Eight 6 mm cables from a row of valves must be gathered behind a manifold and led down over a tank's rim, where a ninth joins them. Datum: the manifold's upper rear edge; x right, y back, z up.

- M5 threads in the rear face at (x, z) = (-5, -18) and (254, -18).
- Cables come down at x = 46, 103 and 160, and one pair from the left.
- Two rows of 22 mm knobs stand out behind, at z = 20 and z = 100, and must stay free to turn. The lower ones are at x = 18, 75, 132 and 189.
- Hose adapters, 25 mm across corners, stand at z = -22 and -62, from x = -96 to 189, every 57 mm.
- The rim is at y = 37, z = -120.
- The loom grows from 14 to 23 mm thick, and bends no tighter than 50 mm.
- Cable ties hold it and must not slide or be cut.
- Oil mist, vibration. 200 a year.

The cables need a path between two rows of knobs, so I make a flat bow of 3 mm S235, 16 mm wide, whose legs lie against the manifold. Its arm runs at z = 64, with 25 mm to the lower knobs and 17 to the upper ones. The left leg passes between two hose adapters, and 4 mm beside the lower knob at x = 18. The right one stands at x = 234, beyond the last.

The arm turns into the right leg at 60 mm radius, which suits the loom. Below, a 54 mm tongue is bent out by 35 degrees and aims the loom over the rim. The second screw sits in an ear beside this leg, so the loom does not cover it.

Five pairs of notches, 6 mm wide and 2 mm deep, keep the ties in place. Three on the arm and bend lie about 35 mm past each point where cables join. The rail is laser cut, bent, tumbled so that no edge cuts a tie, and powder coated.

CAD program (CadQuery, mm):

```python
"""Cable rail. Carries the valves' loom between the two rows of knobs, and down past the last work port. Its origin is on the manifold's upper rear edge."""

import math
import cadquery as cq

CLEAR = {3: 3.4, 4: 4.5, 5: 5.5, 6: 6.6, 8: 9, 10: 11, 16: 17}
STATION_PITCH = 57
STATIONS = [-153 + k * STATION_PITCH for k in range(7)]
LANES = [x + STATION_PITCH / 2 for x in STATIONS]  # between the stations, clear of coils, knobs and hoses
TIE_RAIL_W, TIE_RAIL_T, TIE_RAIL_X, TIE_RAIL_Z, TIE_RAIL_R = 16, 3, (-5, 234), 64, 60  # from the manifold's upper rear edge: the middles of its two legs and of its arm, and the bend between
TIE_RAIL_FOOT, TIE_RAIL_SCREWS = -28, [(TIE_RAIL_X[0], -18), (TIE_RAIL_X[1] + 20, -18)]
TONGUE_Z, TONGUE_ANGLE, TONGUE_L = -34, 35, 54  # it leads the loom out over the rim
TIE_X, TIE_ANGLE, TONGUE_TIE, TIE_NOTCH = (LANES[3], LANES[3] + 35, LANES[4] + 35), 68, TONGUE_L - 8, (6, 2)  # where the ties sit: on the arm, in the bend, on the tongue


def outline(points):
    """A flat strip through points (x, z), or (x, z, corner radius)."""
    strip = cq.Workplane("XZ").polyline([p[:2] for p in points]).close().extrude(-TIE_RAIL_T)
    for x, z, *radius in points:
        if radius:
            corner = cq.selectors.NearestToPointSelector((x, TIE_RAIL_T / 2, z))
            strip = strip.edges("|Y").edges(corner).fillet(radius[0])
    return strip


def polar(r, angle):
    return r * math.cos(math.radians(angle)), r * math.sin(math.radians(angle))


TIE_RAIL_CENTRE = (TIE_RAIL_X[1] - TIE_RAIL_R, TIE_RAIL_Z - TIE_RAIL_R)
BEND_X, BEND_Z = polar(TIE_RAIL_R, TIE_ANGLE)
TIE_SEATS = [*[(x, TIE_RAIL_Z, 0) for x in TIE_X], (TIE_RAIL_CENTRE[0] + BEND_X, TIE_RAIL_CENTRE[1] + BEND_Z, TIE_ANGLE - 90)]  # x, z and the loom's angle in the rail's flat
TONGUE_BEND = (0, 2 * TIE_RAIL_T, TONGUE_Z), (1, 2 * TIE_RAIL_T, TONGUE_Z)  # two points on its axis


def notched(strip, seats):
    """A pair of notches at each seat keeps the tie from sliding."""
    for x, z, angle in seats:
        notches = (
            cq.Workplane("XZ", origin=(x, 0, z))
            .transformed(rotate=(0, 0, angle))
            .rarray(1, TIE_RAIL_W + 2, 1, 2)
            .rect(TIE_NOTCH[0], 2 * TIE_NOTCH[1] + 2)
            .extrude(-TIE_RAIL_T)
        )
        strip = strip.cut(notches)
    middles = [cq.Vector(x, TIE_RAIL_T / 2, z) for x, z, _ in seats]
    reach = TIE_RAIL_W / 2 + 1  # takes in the notches' corners only
    return (
        strip.edges("|Y")
        .filter(lambda e: any((e.Center() - m).Length < reach for m in middles))
        .fillet(0.8)
    )


def cable_rail_bow():
    """Arm and legs, down to the tongue's bend; an ear takes the second screw beside the loom."""
    (left, right), h, r, (ear, ear_z) = TIE_RAIL_X, TIE_RAIL_W / 2, TIE_RAIL_R, TIE_RAIL_SCREWS[1]
    top, under, foot, ear_top = TIE_RAIL_Z + h, TIE_RAIL_Z - h, TIE_RAIL_FOOT, 2 * ear_z - TIE_RAIL_FOOT
    strip = outline([(left - h, foot, 4), (left + h, foot, 4), (left + h, under, 4), (right - h, under, r - h), (right - h, TONGUE_Z), (right + h, TONGUE_Z), (right + h, foot, 2),
                     (ear + h, foot, 4), (ear + h, ear_top, 4), (right + h, ear_top, 4), (right + h, top, r + h), (left - h, top, 8)])
    screws = cq.Workplane("XZ").pushPoints(TIE_RAIL_SCREWS).circle(CLEAR[5] / 2).extrude(-TIE_RAIL_T)
    return notched(strip, TIE_SEATS).cut(screws)


def cable_rail_tongue():
    """From the end of its bend, drawn hanging straight down and then swung out."""
    x, h, end = TIE_RAIL_X[1], TIE_RAIL_W / 2, TONGUE_Z - TONGUE_L
    strip = outline([(x - h, TONGUE_Z), (x - h, end, 3), (x + h, end, 3), (x + h, TONGUE_Z)])
    return notched(strip, [(x, TONGUE_Z - TONGUE_TIE, 90)]).rotate(*TONGUE_BEND, TONGUE_ANGLE)


bend = (
    cq.Workplane("XY", origin=(TIE_RAIL_X[1], 0, TONGUE_Z))
    .moveTo(0, TIE_RAIL_T / 2)
    .rect(TIE_RAIL_W, TIE_RAIL_T)
    .revolve(TONGUE_ANGLE, (0, 2 * TIE_RAIL_T, 0), (1, 2 * TIE_RAIL_T, 0))
)

result = cable_rail_bow().union(bend).union(cable_rail_tongue())
```
